A garden lounger has two wooden wheels that need a soft, quiet tread for paving and lawn. We need 3,000 treads a year.

The wheel's disc is 124 mm in diameter and 30 mm thick. Round the middle of its rim runs a groove 10 mm wide and 3 mm deep. The axle's centre should stand 80 mm above the ground, give or take 5 mm, and the tread shouldn't stick out past the disc's faces, because a leg stands close beside it. It must stay on by itself when the wheel is dragged sideways, and go on without special tools. The wheel carries up to 560 N while someone sits at that end, and otherwise stands in sun and rain for months.

EPDM rubber stands sun and rain. The ring is moulded with a 119 mm bore, 5 mm under the disc, so stretching it on by 4% makes it grip. A rib 10 mm wide and 3 mm high drops into the groove and holds it against sideways drag.

As moulded the outside is 160 mm; stretched, it grows to about 164 mm, which puts the axle 82 mm up. That leaves about 20 mm of rubber under the rim to soften joints in the paving. The width of 28 mm keeps it 1 mm inside each face of the disc, and 8 mm shoulders help it to ride over edges and turn on grass.

It is compression-moulded. The section is symmetrical, so the mould parts in the middle plane, and the rib, which lies on that plane, comes out freely.

CAD program (CadQuery, mm):

```python
"""Tyre."""

import cadquery as cq

WHEEL_D = 124
TYRE_D, TYRE_W, TYRE_SHOULDER = 160, 28, 8
RIB_W, RIB_H = 10, 3  # the tyre's rib lies in a groove of the disc
TYRE_STRETCH = 5  # the tyre is drawn as moulded; stretched on the disc it grows to about 164

bore = (WHEEL_D - TYRE_STRETCH) / 2
rib = (
    cq.Workplane("XY")
    .workplane(offset=-RIB_W / 2)
    .circle(bore + RIB_H)
    .circle(bore - RIB_H)
    .extrude(RIB_W)
)
tyre = (
    cq.Workplane("XY")
    .cylinder(TYRE_W, TYRE_D / 2)
    .edges("%CIRCLE")
    .fillet(TYRE_SHOULDER)
    .faces(">Z")
    .workplane(origin=(0, 0, 0))
    .hole(2 * bore)
    .union(rib)
)

result = tyre
```
